Background: poultry shears are stored shut in a drawer, against a spring that opens them. A catch on the upper handle's tail must hold the lower handle's tail. Datum: the catch's pin axis, x toward the blades, shears shut.

- Upper tail: 4 mm thick, from x = −3.3 and y = −3.3 to 4.7; 2.2 mm pin hole.
- Pin: 2 mm through the upper side of the catch, 1.5 mm spigot through the lower.
- Lower tail: 4 mm thick, thinner at its end; outer side from (−1.3, 10.7) to (−7.8, 9.7). Its rounded corner reaches 12.0 mm from the pin.
- Rest positions: 90° conical seats, 1.5 mm wide, under the upper tail, 2.8 mm from the pin at 107° (shut) and 225° (folded back).
- Holding load: 3 N from the spring.
- Thumb force: 15 N at most, with greasy fingers.
- Washed hot; 60,000 a year.

Holding 3 N is easy; staying put and clicking clearly is the real task. One strip of 0.8 mm 420 stainless, stamped in a progressive die and hardened, serves as catch, spring and finger tab.

It is a stirrup. Two legs straddle the upper tail, and the web joining them stands 12.7 mm from the pin, so it swings past the lower tail's corner with 0.7 mm to spare and then blocks its outer side.

The legs toe in by 1° as fitted and are formed 3° further in, which moves each by 0.67 mm: 3 × 200,000 × 0.128 × 0.67 / 12.7³ = about 25 N of pinch. A 0.3 mm pip on the lower leg drops into the seats. Its 45° flank lifts out with about 25 × 2.8 / 17.5 = 4 N at the tab, before friction.

The tab is 3.6 mm wide and 5.8 mm long, narrowed to 2 mm at its bend. The pin holes differ, 2.2 and 1.6 mm, to suit the stepped pin.

CAD program (CadQuery, mm):

```python
"""Latch. A stirrup about its pin: legs along x, the web at their end, the finger tab bent out from the web's side."""

from math import cos, hypot, radians, sin, tan
import cadquery as cq

STEEL = 4

LATCH_T, LATCH_R, LATCH_REACH, LATCH_EYE, LATCH_W = 0.8, 1.2, 12.7, 4.6, 3
LATCH_TOE = 1
PIP_R = 2.8
PIP_D = 0.8
PIP_H = 0.3
LATCH_MOUTH = STEEL + PIP_H
LATCH_GAP, LATCH_GRIP = LATCH_MOUTH + 2 * LATCH_REACH * tan(radians(LATCH_TOE)), LATCH_MOUTH + 2 * LATCH_T
TAB_ROOT, TAB_ANGLE, TAB_L, TAB_W, TAB_NECK = 0.2, 84, 5.8, 3.6, 2
PADDLE = [(0, -TAB_NECK / 2), (1.2, -TAB_W / 2), (TAB_L, -TAB_W / 2), (TAB_L, TAB_W / 2), (1.2, TAB_W / 2), (0, TAB_NECK / 2)]
PADDLE_R = 1
LATCH_HOLE = 2.2
SPIGOT_HOLE = 1.6

knee, back = LATCH_REACH - LATCH_R, LATCH_REACH + LATCH_T
web = LATCH_REACH + LATCH_T / 2


def stirrup(d):
    """The block bounded by the legs and the web, d out from the middle of the strip."""
    slope = (LATCH_GAP - LATCH_MOUTH) / 2 / web
    end, corner = [
        (x, (LATCH_MOUTH + LATCH_T) / 2 + slope * x + d * hypot(1, slope))
        for x in (-LATCH_EYE, web + d)
    ]
    return (
        cq.Workplane("XZ")
        .polyline([end, corner, (corner[0], -corner[1]), (end[0], -end[1])])
        .close()
        .extrude(LATCH_EYE, both=True)
        .edges("|Y and >X")
        .fillet(LATCH_R + LATCH_T / 2 + d)
    )


plan = (
    cq.Workplane("XY")
    .polyline([(0, -LATCH_EYE / 2), (knee, -LATCH_W / 2), (back, -LATCH_W / 2),
               (back, LATCH_W / 2), (knee, LATCH_W / 2), (0, LATCH_EYE / 2)])
    .close()
    .extrude(LATCH_GRIP, both=True)
    .union(cq.Workplane("XY").circle(LATCH_EYE / 2).extrude(LATCH_GRIP, both=True))
)
latch = (
    stirrup(LATCH_T / 2)
    .cut(stirrup(-LATCH_T / 2))
    .intersect(plan)
    .cut(cq.Workplane("XY").circle(LATCH_HOLE / 2).extrude(LATCH_GRIP))
    .cut(cq.Workplane("XY").circle(SPIGOT_HOLE / 2).extrude(-LATCH_GRIP))
)

# Pip, embossed in the lower leg
leg = cq.Location(cq.Vector(0, 0, -LATCH_MOUTH / 2), cq.Vector(0, 1, 0), LATCH_TOE)
pip, dimple = [
    cq.Workplane(obj=cq.Solid.makeCone(
        PIP_D / 2 + 2 * PIP_H, PIP_D / 2, 2 * PIP_H, pnt=cq.Vector(PIP_R, 0, -PIP_H - depth)
    ).moved(leg))
    for depth in (0, LATCH_T)
]
latch = latch.union(pip).cut(dimple)

# Finger tab: root, bend, paddle
root = (
    cq.Workplane("XZ", origin=(web, LATCH_W / 2, 0))
    .rect(LATCH_T, TAB_NECK)
    .extrude(-TAB_ROOT)
)
centre = (back + LATCH_R, LATCH_W / 2 + TAB_ROOT)
bend = (
    cq.Workplane("XZ", origin=(web, centre[1], 0))
    .rect(LATCH_T, TAB_NECK)
    .revolve(TAB_ANGLE, (centre[0] - web, 0, 0), (centre[0] - web, -1, 0))
)
tilt = radians(90 - TAB_ANGLE)
paddle = (
    cq.Workplane(cq.Plane(
        origin=(centre[0] - LATCH_R * sin(tilt), centre[1] + LATCH_R * cos(tilt), 0),
        xDir=(cos(tilt), sin(tilt), 0),
        normal=(-sin(tilt), cos(tilt), 0),
    ))
    .placeSketch(cq.Sketch().polygon(PADDLE + PADDLE[:1]).vertices("not <X").fillet(PADDLE_R))
    .extrude(LATCH_T)
)

result = latch.union(root).union(bend).union(paddle)
```
